The foot of a walking robot rolls 15° to each side on a cross-shaped block, and this part joins the two. Measure from the point where the ankle's two axes meet. The block is 37.8 mm long along the fore-and-aft roll axis and carries an 8 mm pivot at each end, each running in a 10 mm bush with a 1 mm flange. The foot's flat top lies 28 mm below, with 5.5 mm holes 11 mm ahead and behind and 20 mm to each side. The shank's fork straddles the block with a 24 mm gap and tips up to 45° forward over the front pivot. Another part of the foot begins 38 mm ahead. Body weight and the ankle's drive together load it with up to 2.8 kN, mostly downward. Two a robot makes 400 a year.

With 2.8 kN on two pivots, each side carries about 1.4 kN, so the part is a U milled from solid 7075 and anodised. The gap and the ears' flanks are cut from above, since a cutter from the side would leave its own radius where the flanks meet the base. Only the ears' round tops and the bores are cut from the side.

The ears stand 40 mm apart, which leaves room for the block and two bush flanges with 0.1 mm of play at each end. They are 8.5 mm thick, so the bush sees 1,400 / (8 x 8.5) = 21 MPa.

Their width comes from the fork. When the shank tips forward, its prongs pass on both sides of an ear, so the ear is 22 mm wide in the 24 mm gap. Its top is rounded and stays within about 11 mm of the roll axis, so it can roll without touching.

The base is 57 x 52 mm and 6 mm thick. Four M5 threads in it take screws from under the foot, which leaves no heads beside the moving block.

The model, in build123d:

```python
"""Ankle yoke."""

import math
from build123d import *

CROSS_HALF = (19, 11)
FOOT_TOP = -28
YOKE_SCREWS = [(x, y) for x in (-11, 11) for y in (-20, 20)]
CUT = Mode.SUBTRACT


def view(axis, level):
    return {"z": Plane.XY.offset(level), "y": Plane.XZ.offset(-level), "x": Plane.YZ.offset(level)}[axis]


def pad(sketch, axis, start, end, mode=Mode.ADD, draft=0):
    """Extrudes a sketch from start to end along the axis; with draft it narrows on the way."""
    way = Vector(*(float(axis == a) for a in "xyz")) * math.copysign(1, end - start)
    faces = [face if face.normal_at().dot(way) > 0 else -face for face in (view(axis, start) * sketch).faces()]
    extrude(faces, abs(end - start), dir=way, taper=draft, mode=mode)


def discs(d, *centres):
    with BuildSketch(mode=Mode.PRIVATE) as sketch:
        with Locations(*(centres or [(0, 0)])):
            Circle(d / 2)
    return sketch.sketch


def holes(d, centres, axis, start, end):
    pad(discs(d, *centres), axis, start, end, CUT)


def closed(corners):
    """A sketch through corners in turn; each is one point, or the three points of an arc."""
    edges = []
    for here, after in zip(corners, corners[1:] + corners[:1]):
        if len(here) == 3:
            edges.append(Edge.make_three_point_arc(*here))
        if (after[0] - here[-1]).length > 1e-6:
            edges.append(Edge.make_line(here[-1], after[0]))
    face = Face(Wire(edges))
    return Sketch([face if face.normal_at().Z > 0 else -face])


def outline(*points):
    """A polygon through (u, v) or (u, v, corner radius)."""
    corners = []
    for k, p in enumerate(points):
        here = Vector(*p[:2])
        if len(p) < 3 or not p[2]:
            corners.append([here])
            continue
        a, b = ((Vector(*q[:2]) - here).normalized() for q in (points[k - 1], points[(k + 1) % len(points)]))
        half = math.acos(a.dot(b)) / 2
        corners.append([here + a * (p[2] / math.tan(half)), here + (a + b).normalized() * (p[2] / math.sin(half) - p[2]), here + b * (p[2] / math.tan(half))])
    return closed(corners)


def rect(u0, u1, v0, v1, radius=0):
    return outline((u0, v0, radius), (u1, v0, radius), (u1, v1, radius), (u0, v1, radius))


inner, outer = CROSS_HALF[0] + 1, CROSS_HALF[0] + 9.5
with BuildPart() as yoke:
    pad(rect(-outer, outer, -26, 26, 8), "z", FOOT_TOP, FOOT_TOP + 6)
    for side in (1, -1):
        pad(outline((-11, FOOT_TOP), (11, FOOT_TOP), (11, 9.5, 10), (-11, 9.5, 10)), "x", side * inner, side * outer)
    holes(10, [(0, 0)], "x", -outer, outer)
    holes(5, YOKE_SCREWS, "z", FOOT_TOP, FOOT_TOP + 6)

result = yoke.part
```
